This part catches an air conditioner's condensate, parts the fan's suction from its outlet, and carries the outlet flap. In mm, x from the middle, y out from the wall, z up from the unit's lower edge.
- Coil above: underside z 89, y 156 to 181, x -348 to 237. A chute adds water at x 235 to 251, y 128, z 91. Up to 1.5 L/h in all.
- Fan: 96 across, axis y 88, z 130; keep 3 to 6 off it.
- Chassis: feet at y 122, screws at x -357 and 265, z 57.
- Flap: 680 long, axis y 162, z 37; 5 mm pins at its left end and middle. It turns 95° and needs stops. A geared stepper at x 353 drives its right end.
- Hose: 16 bore, leaving towards the wall at x 333, z 75.
- Case: screws at y 200, (x -375, z 91) and (350, 91).

Cold and wet below, 200,000 a year.

Trough, tongue and flap bearings must keep their places relative to each other, so I mould them as one piece in HIPS. It is drawn upwards, with a slide on each of four sides for the holes that lie across the pull.

The tongue's face is an arc of 53 mm radius about the fan's axis, 5 mm off the wheel. Under the coil the floor falls forwards at about 10°, and water then runs along the front wall to the right end. There the spigot's bore, about 12 mm, starts level with the floor. Its outside tapers from 16.9 mm, to grip the hose.

Along its length the trough is level. That keeps it shallow under the coil, but the water drains only by its own head, behind a wall of about 15 mm. This needs a test.

Cheeks at both ends and a hanger in the middle carry the flap. The hanger is also its shut stop, and a rib near the right end stops it at 95°.

The model, in CadQuery:

```python
"""Drain pan. The wall is y = 0, and y is negative in front of it: the brief's y with a minus sign."""

import cadquery as cq
from math import copysign, cos, radians, sin, tan

WALL, DRAFT = 2.4, 0.6
SLOPE = tan(radians(DRAFT))
FRONT, BEHIND, UP, DOWN, RIGHT = (0, -1, 0), (0, 1, 0), (0, 0, 1), (0, 0, -1), (1, 0, 0)
BOSS, BOSS_L, PILOT, CLEAR = 7.5, 13, 2.8, 4  # for 3.5 tapping screws
SMALL_BOSS, SMALL_PILOT = 6.5, 2.3  # for 2.9 tapping screws
BELLY, BELLY_R = (-70, 206), 205
DECK_Y = -200
CASE_SCREWS = [(-375.5, 91), (350, 91)]
FAN = (-88, 130)
CRADLE_XS = (-357, 265, 331)
FOOT_Y = -122
FOOT_Z = 67
DUCT_X = (-346, 233)
PAN_SCREWS = [(x, 57) for x in CRADLE_XS[:2]]
FLAP = (21, 42.8)
FLAP_T = 2
FLAP_PIVOT = (28.5, 13)
FLAP_SWING = 95
PIN_D = 5
PAN_X, PAN_TOP, CHEEK_X, TONGUE_R = (-372, 346.5), 87, (343.3, 346.5), 53
DRAIN = (333, 75.2)
DRAIN_D = 16
DRAIN_BORE = 12
STEPPER_X = 353
STEPPER_OFFSET = 8
STEPPER_EAR = 17.5


def polar(centre, radius, angle):
    return centre[0] + radius * cos(radians(angle)), centre[1] + radius * sin(radians(angle))


def belly(angle, depth=0):
    return polar(BELLY, BELLY_R - depth, -90 - angle)


def turned(point, centre, angle):
    u, v = point[0] - centre[0], point[1] - centre[1]
    c, s = cos(radians(angle)), sin(radians(angle))
    return centre[0] + u * c - v * s, centre[1] + u * s + v * c


AXLE = belly(*FLAP_PIVOT)
STEPPER = cq.Plane((STEPPER_X, *AXLE), (0, cos(radians(FLAP_PIVOT[0])), -sin(radians(FLAP_PIVOT[0]))), RIGHT)
STEPPER_EARS = [(x, STEPPER_OFFSET) for x in (-STEPPER_EAR, STEPPER_EAR)]


def outline(*points):
    """A closed side view (y, z). A point in square brackets lies on an arc between its neighbours."""
    side = cq.Workplane("YZ", origin=(-400, 0, 0)).moveTo(*points[0])
    for k, point in enumerate(points[1:], 1):
        if isinstance(point, list):
            side = side.threePointArc(tuple(point), points[(k + 1) % len(points)])
        elif not isinstance(points[k - 1], list):
            side = side.lineTo(*point)
    return side.close()


def prism(side, x0, x1, way=(0, 0, 0)):
    """A side view drawn out from x0 to x1. With a way, both ends lean in by the draft from FOOT_Z on."""
    low, high = -10, 130
    lean_low, lean_high = (way[2] * SLOPE * (z - FOOT_Z) for z in (low, high))
    span = (
        cq.Workplane("XZ")
        .polyline([(x0 + lean_low, low), (x1 - lean_low, low), (x1 - lean_high, high), (x0 + lean_high, high)])
        .close()
        .extrude(300, both=True)
    )
    return side.extrude(800).intersect(span)


def rod(at, way, d, length, taper=0):
    if taper:
        return cq.Solid.makeCone(d / 2, d / 2 - taper * length, length, cq.Vector(at), cq.Vector(way))
    return cq.Solid.makeCylinder(d / 2, length, cq.Vector(at), cq.Vector(way))


PAN_LIP = [(-208, 63.8), (-208, 61), (-196, 68.5)]
TONGUE_IN = [(-153.6, 76.4), (-152, 94), polar(FAN, TONGUE_R + WALL, 203), polar(FAN, TONGUE_R + WALL, 234)]


def pan_hollows():
    """The underside of the pan's sloping floor, and the outlet with the inside of the tongue."""
    ramp = outline((-196, 0), PAN_LIP[2], (-124.86, 81.7), (-124.7, 66.6), (-124.7, 0))
    duct = outline((-155, 0), *TONGUE_IN[:3], [*polar(FAN, TONGUE_R + WALL, 220)], TONGUE_IN[3], (-110, 80), (-110, 0))
    return [prism(ramp, PAN_X[0] + 3, DUCT_X[1] - 2.4, UP), prism(duct, -CHEEK_X[0], DUCT_X[1] - 2.4, UP)]


foot, crest = FOOT_Y - 49 * SLOPE, polar(FAN, TONGUE_R, 199)
tray_side = outline(*PAN_LIP, (-124.7, 66.6), (-124.15, 18), (foot, 18), (FOOT_Y, FOOT_Z), (-122.3, PAN_TOP), (-124.3, PAN_TOP),
                    (-124.6, 69), (-193, 71), (-193.3, PAN_TOP), (-195.3, PAN_TOP), (-195.6, 71.5))
ramp = outline((-194, 69), (-194, 71.3), (-123, 84.5), (-123, FOOT_Z))
tongue = outline((-156.3, 72), (-154.3, 95), (crest[0] - 1.5, crest[1]), crest, [*polar(FAN, TONGUE_R, 217)],
                 polar(FAN, TONGUE_R, 234), TONGUE_IN[3], (-123, 82), (-123, 72))
end = [(-195, 69), (-194.7, 93), (-184, 93), (-178, PAN_TOP), (-122.6, PAN_TOP), (-122.4, FOOT_Z)]
cheek = [(-207, 62.5), (-196, 69.5), (-123, 68), (-123, 18), belly(20.5, 3.2), [*belly(32, 3.2)], belly(42.5, 3.2)]
shut, full = belly(FLAP[1], FLAP_T), turned(belly(FLAP[0], FLAP_T), AXLE, FLAP_SWING)  # where the flap's edges meet the hanger and the stop
stop = outline((full[0] + 1, full[1] + 1.6), (full[0] - 2, full[1] - 3.2), (full[0] - 9, 68.5), (full[0] + 1.2, 68.5))
hanger = outline(polar(AXLE, 6.5, -130), [*polar(AXLE, 6.5, -70)], polar(AXLE, 6.5, -1), (-154.6, 77.5), (-196, 69.5),
                 (shut[0] - 0.1, 62.5), shut, (AXLE[0] - 12, AXLE[1] + 4), (AXLE[0] - 6, AXLE[1] + 1))

pan = (
    prism(tray_side, *PAN_X)
    .union(prism(ramp, PAN_X[0], DUCT_X[1], UP))
    .union(prism(tongue, *DUCT_X, UP))
)
for x in (PAN_X[0], PAN_X[1] - 3):
    pan = pan.union(prism(outline(*end), x, x + 3, UP))
for hollow in pan_hollows():
    pan = pan.cut(hollow)
pan = (
    pan.union(prism(outline(*cheek), *CHEEK_X, DOWN))
    .union(prism(outline(*cheek[:2], (-123, 83), *cheek[3:]), -CHEEK_X[1], -CHEEK_X[0], DOWN))
    .union(prism(hanger, -1.6, 1.6, DOWN))
    .union(prism(stop, 318, 320, DOWN))
)

slot = cq.Workplane("XY").box(6, AXLE[0] + 190, 5.3, centered=False).translate((-3, -190, AXLE[1] - 2.65))
pan = (
    pan.cut(rod((-350, *AXLE), RIGHT, PIN_D + 0.3, 360))
    .cut(slot)
    .cut(rod((340, *AXLE), RIGHT, 9.3, 10))
)

ears = [STEPPER.toWorldCoords((*ear, -8)) for ear in STEPPER_EARS]
for at in ears:
    pan = pan.union(rod(at, RIGHT, SMALL_BOSS, 8, SLOPE))
pan = pan.union(rod((DRAIN[0], FOOT_Y - 1, DRAIN[1]), BEHIND, DRAIN_D + 0.9, 23, SLOPE))
for at in ears:
    pan = pan.cut(rod(at - cq.Vector(3, 0, 0), RIGHT, SMALL_PILOT, 11))
pan = pan.cut(rod((DRAIN[0], FOOT_Y + 23, DRAIN[1]), FRONT, DRAIN_BORE + 0.4, 26, SLOPE))

for (x, z), wall in zip(CASE_SCREWS, (PAN_X[0] + 1.5, PAN_X[1] - 1.5)):
    boss = (
        cq.Workplane("XZ", origin=(x, DECK_Y + WALL, z))
        .moveTo(0, BOSS / 2)
        .threePointArc((copysign(BOSS / 2, x - wall), 0), (0, -BOSS / 2))
        .lineTo(wall - x, -BOSS / 2 - 0.05)
        .lineTo(wall - x, BOSS / 2 + 0.05)
        .close()
        .extrude(-BOSS_L)
    )
    pan = pan.union(boss)
for x, z in CASE_SCREWS:
    pan = pan.cut(rod((x, DECK_Y + WALL, z), BEHIND, PILOT + 0.1, BOSS_L, SLOPE))
for x, z in PAN_SCREWS:
    pan = pan.cut(rod((x, FOOT_Y, z), FRONT, CLEAR, 4))

result = pan
```
